Design the frame that stiffens a thin drone canopy and locks it to the fuselage. It lies on the flat sill of the opening; s is measured aft along the sill from a datum on the centre line, in mm. Inside, near the sill, the canopy is 92 wide at s −6, 117 at s 78 and 133 at s 203, and its lower edge runs from s −14 to 212. Ahead, the fuselage has a pocket 26 wide from s −16 to −39, whose roof falls from 11 above the sill to 3.1 at its far end. Two magnets, 6 across and 3 high, lie flush in the sill at s 194, 58 either side. Two battery leads, 5.4 thick, rise through the frame on the centre line behind s 130 and must come free as it lifts. A finger pulls the right edge up at s 165, several times a day. Yearly need: 600.

The frame hooks in at the front and is held by magnets at the back, so a finger at the side only has to break the magnets' pull. I cut it by laser from 3 mm plywood. The canopy's magnets are 3 mm high too, so they sit flush in plain 6.1 mm holes, with about 4 mm of wood round each.

The edge follows the canopy's inside with 0.05 mm to spare at its upper face. The canopy leans inwards, so the gap widens below, to about 1 mm at the front, and glue fills it. The side rails are 8 mm wide. The rear end stays open, since a bar there would catch the battery leads. A cross bar at s 92 to 100, ahead of the leads, ties the rails instead. The tongue is 24 mm wide, 1 mm clear on each side of its pocket, and reaches to s −38. The pocket's sloping roof lets it tilt in.

CAD program (build123d, mm):

```python
"""Canopy frame."""

import math
from bisect import bisect
from build123d import *

PLY = 3
FUSELAGE = [(0.2, 3, 36, 42, 2, 2), (4, 14, 28, 54, 2, 2), (15, 26, 20, 67, 2, 2.1), (40, 38, 12, 82, 2.1, 2.4),
            (80, 48, 5, 99, 2.2, 2.6), (140, 57, 1, 119, 2.3, 2.6), (220, 64, 0, 139, 2.3, 2.6), (300, 68, 3, 152, 2.4, 2.6),
            (380, 69, 6, 158, 2.6, 2.6), (470, 68, 9, 157, 3, 2.6), (560, 65, 13, 151, 3.1, 2.6), (660, 59, 16, 140, 3, 2.6),
            (760, 52, 21, 133, 2.6, 2.6), (880, 42, 32, 131, 2.3, 2.6), (1000, 33, 47, 129, 2.3, 2.6), (1100, 25, 63, 126, 2.3, 2.6),
            (1180, 19, 75, 121, 2.3, 2.5), (1230, 13, 84, 115, 2.2, 2.3), (1258, 6, 94, 110, 2, 2)]
WIDEST = 0.47  # height of the widest line, as a share of the depth
CANOPY_T = 0.8
SILL_X, SILL_Z, SILL_RISE = 100, 74, 4
FRAME, FRAME_W, FRAME_BAR = (-6, 203), 8, 92  # its plywood frame, open behind for the battery's leads: ends along the sill, width, cross bar
TONGUE_W, TONGUE_TIP = 24, -38
MAGNET_D = 6
CANOPY_MAGNET = (194, 58)  # along the sill and across
SILL = Pos(SILL_X, 0, SILL_Z) * Rot(0, -SILL_RISE, 0)


def blend(rows, x, ease=float):
    """The row at x, on a smooth curve that passes through the rows and never overshoots them."""
    keys = [ease(r[0]) for r in rows]
    k = min(max(bisect(keys, ease(x)) - 1, 0), len(rows) - 2)
    h = keys[k + 1] - keys[k]
    t = (ease(x) - keys[k]) / h

    def slope(j, i):
        p, q = ((rows[m + 1][i] - rows[m][i]) / (keys[m + 1] - keys[m]) for m in (max(j - 1, 0), min(j, len(rows) - 2)))
        return 2 * p * q / (p + q) if p * q > 0 else 0

    return (x, *((1 + 2 * t) * (1 - t) ** 2 * rows[k][i] + t * (1 - t) ** 2 * h * slope(k, i)
                 + t * t * (3 - 2 * t) * rows[k + 1][i] + t * t * (t - 1) * h * slope(k + 1, i) for i in range(1, len(rows[0]))))


def steps(a, b, count):
    return [a + (b - a) * k / count for k in range(count + 1)]


def fuselage_row(x, inset=0.0):
    """The fuselage's row at x, inset under its skin."""
    row, ahead = (blend(FUSELAGE, v, math.sqrt) for v in (x, x + 0.5))
    half, low, high = (row[i] + way * inset * math.hypot(1, 2 * (ahead[i] - row[i])) for i, way in ((1, -1), (2, 1), (3, -1)))
    return x, half, low, high, *row[4:]


def half_width(x, z, inset=0.0):
    _, half, low, high, full_up, full_down = fuselage_row(x, inset)
    mid = low + (high - low) * WIDEST
    share, n = ((z - mid) / (high - mid), full_up) if z > mid else ((mid - z) / (mid - low), full_down)
    return half * (1 - share ** n) ** (1 / n)


def outline(plane, points):
    """A flat face with these corners, looking along the plane's normal."""
    area = sum(a[0] * b[1] - a[1] * b[0] for a, b in zip(points, [*points[1:], points[0]]))
    return plane * Face(Wire.make_polygon([tuple(p) for p in (points if area > 0 else points[::-1])]))


def patch(plane, x0, x1, y0, y1):
    return outline(plane, [(x0, y0), (x1, y0), (x1, y1), (x0, y1)])


def at(frame, x=0, y=0, z=0):
    return (frame * Pos(x, y, z)).position


stations = steps(*FRAME, 5)
edge = [(s, half_width((p := at(SILL, s, 0, PLY)).X, p.Z, CANOPY_T) - 0.05) for s in stations]
inner = [(s, blend(edge, s)[1] - FRAME_W) for s in (FRAME[0] + 10, *stations[1:-1], FRAME[1] + 1)]
reach = blend(edge, FRAME_BAR)[1] - FRAME_W / 2
with BuildPart() as frame:
    with BuildSketch():
        for rim, mode in ((edge, Mode.ADD), (inner, Mode.SUBTRACT)):
            with BuildLine():
                Spline(*rim)
                Line(rim[-1], (rim[-1][0], -rim[-1][1]))
                Spline(*[(s, -y) for s, y in rim[::-1]])
                Line((rim[0][0], -rim[0][1]), rim[0])
            make_face(mode=mode)
        add(patch(Plane.XY, TONGUE_TIP, FRAME[0] + 1, -TONGUE_W / 2, TONGUE_W / 2))
        add(patch(Plane.XY, FRAME_BAR, FRAME_BAR + FRAME_W, -reach, reach))
        with Locations((CANOPY_MAGNET[0], 0)), GridLocations(0, 2 * CANOPY_MAGNET[1], 1, 2):
            Circle(MAGNET_D / 2 + 4)
            Circle(MAGNET_D / 2 + 0.05, mode=Mode.SUBTRACT)
    extrude(amount=PLY)

result = frame.part
```
